- Hangs an umbrella's canopy from the end of its boom and turns the lifting cable downward.
- Datum: the crossing of the boom's axis and the canopy tube's plumb axis.
- Boom: 69 mm square tube, rising 14° toward the datum. Its square-cut end is 39.6 mm short of it. One side has two 5 mm holes on its centre line, 70 and 120 mm from the datum, as seats for pointed screws.
- Canopy tube: 40 mm outside. It ends 14 mm above the datum and has 6.6 mm cross holes, square to the boom, at the datum and 50 mm below.
- Sheave: 34 mm across and 12 mm wide, its axis 35 mm above the datum, on a 38 mm long sleeve with an M6 bolt. It is dropped in from above.
- Cap: 56 mm square, closes the top 57 mm above the datum. The sheave's sleeve runs through its two cheeks and holds it down.
- The 2.5 mm cable arrives from behind, parallel to the boom, and goes down inside the tube.
- Loads: canopy 160 N, wind 200 N down and 80 N sideways, cable 400 N.
- The canopy is set on the boom on site, by hand and without rattle.
- Outdoors; 1,200 a year.

Three things meet here at odd angles: a sloping square, a plumb round and a pulley. One casting holds them in line, and 1,200 a year suits a gravity die in A356.

Two sand cores form the hollow for tube and sheave, and the cuff for the boom. Cores scatter, so the cuff is 71 mm inside, 2 mm over the boom. All of the sideways play is on one side. There, two pointed M8 hand screws at 70 and 120 mm seat in the boom's holes and press it against the opposite wall. Bosses 8 mm high give them thread. The cuff covers the last 102 mm of the boom, whose end meets the head; the cable's pull keeps it there while the canopy is open. When it is shut the cable is slack, and the screws' points hold the head on the boom.

The tube needs a true seat, so a 40.4 mm bore is machined right through, with two 6.6 mm cross holes. It also makes room for the 38 mm sleeve. The top is faced.

Above the tube, one wall is drilled 6.2 mm and the other tapped M6 for the sheave's bolt. A 7.5 mm hole behind lets the cable in. Outer faces have 2° of draft.

The part in CadQuery (millimetres):

```python
"""Head."""

from math import cos, radians, sin
import cadquery as cq

MAST_R = 4
BOOM = 69
RISE = 14
CABLE = 2.5
SHEAVE_ROOT = 26
SHEAVE_R = (SHEAVE_ROOT + CABLE) / 2
HEAD, HEAD_TOP, HEAD_BOTTOM, HEAD_CORE, CAST_DRAFT = 56, 57, -67, 37, 2
CUFF_L, CUFF_T, CUFF_PLAY = 142, 4.5, 2  # the play takes up the sand core's scatter
CUFF_SCREWS = (70, 120)
CUFF_BOSS = 8
HEAD_BOLTS = (0, -50)
HEAD_BOLT_HOLE = 6.6
HEAD_SHEAVE = 35
POLE_D = 40
HEAD_BORE = POLE_D + 0.4


def sind(a):
    return sin(radians(a))


def cosd(a):
    return cos(radians(a))


ON_CUFF = cq.Plane((0, 0, 0), (0, 1, 0), (-cosd(RISE), 0, -sind(RISE)))
ALONG_CUFF = cq.selectors.ParallelDirSelector(ON_CUFF.zDir)
CUFF_IN = BOOM + CUFF_PLAY
CUFF_W = CUFF_IN + 2 * CUFF_T


def head_body(top):
    """The head's outside, parted on its middle plane."""
    head = (
        cq.Workplane("XZ")
        .center(0, (top + HEAD_BOTTOM) / 2)
        .rect(HEAD, top - HEAD_BOTTOM)
        .extrude(HEAD / 2, both=True, taper=CAST_DRAFT)
        .edges("|Z")
        .edges(">Y or <Y")
        .fillet(5)
    )
    profile = (
        cq.Sketch()
        .push([(-CUFF_L / 2 * cosd(RISE), -CUFF_L / 2 * sind(RISE))])
        .rect(CUFF_L, CUFF_W + 2, angle=RISE)
        .reset()
        .push([(3, 0)])
        .rect(HEAD, 2 * CUFF_W, mode="s")
        .reset()
    )
    cuff = (
        cq.Workplane("XZ")
        .placeSketch(profile)
        .extrude(CUFF_W / 2, both=True, taper=CAST_DRAFT)
        .edges(ALONG_CUFF)
        .edges(">Y or <Y")
        .fillet(6)
    )
    bosses = (
        cq.Workplane("ZX", origin=(0, CUFF_W / 2, 0))
        .pushPoints([(-z * sind(RISE), -z * cosd(RISE)) for z in CUFF_SCREWS])
        .circle(9)
        .extrude(CUFF_BOSS, taper=5)
    )
    return head.union(cuff).union(bosses)


def head_cores(reach):
    """The two sand cores, with prints that reach so far past the casting."""
    cuff_core = (
        cq.Workplane(ON_CUFF)
        .center(CUFF_PLAY / 2, 0)
        .rect(CUFF_IN, CUFF_IN)
        .extrude(CUFF_L + reach)
        .edges(ALONG_CUFF)
        .fillet(MAST_R)
        .cut(cq.Workplane("XY").box(HEAD + 4, 2 * CUFF_W, 2 * CUFF_W))
    )
    head_core = (
        cq.Workplane("XY", origin=(0, 0, HEAD_BOTTOM - reach))
        .rect(HEAD_CORE, HEAD_CORE)
        .extrude(HEAD_TOP - HEAD_BOTTOM + 2 * reach)
        .edges("|Z")
        .fillet(6)
    )
    return cuff_core.union(head_core)


above = cq.Workplane("XY", origin=(0, 0, HEAD_TOP)).box(2 * HEAD, 2 * HEAD, 10, centered=(True, True, False))
bore = cq.Workplane("XY").circle(HEAD_BORE / 2).extrude(2 * HEAD_TOP, both=True)

# each drill starts 1 mm outside the casting
bolt_holes = (
    cq.Workplane("XZ", origin=(0, HEAD / 2 + 1, 0))
    .pushPoints([(0, z) for z in HEAD_BOLTS])
    .circle(HEAD_BOLT_HOLE / 2)
    .extrude(HEAD + 4)
)
cuff_holes = (  # M8
    cq.Workplane("XZ", origin=(0, CUFF_W / 2 + CUFF_BOSS + 1, 0))
    .pushPoints([(-z * cosd(RISE), -z * sind(RISE)) for z in CUFF_SCREWS])
    .circle(8 / 2)
    .extrude(CUFF_BOSS + CUFF_T + 5)
)
# M6 for the sheave's bolt
sheave_clearance = cq.Workplane("XZ", origin=(0, HEAD / 2 + 1, HEAD_SHEAVE)).circle(6.2 / 2).extrude(13)
sheave_thread = cq.Workplane("ZX", origin=(0, -HEAD / 2 - 1, HEAD_SHEAVE)).circle(6 / 2).extrude(13)
# for the cable
cable_hole = cq.Workplane("YZ", origin=(-HEAD / 2 - 1, 0, HEAD_SHEAVE + SHEAVE_R - 5)).circle(7.5 / 2).extrude(15)

result = (
    head_body(HEAD_TOP + 2)
    .cut(above)
    .cut(head_cores(5))
    .cut(bore)
    .cut(bolt_holes)
    .cut(cuff_holes)
    .cut(sheave_clearance)
    .cut(sheave_thread)
    .cut(cable_hole)
)
```
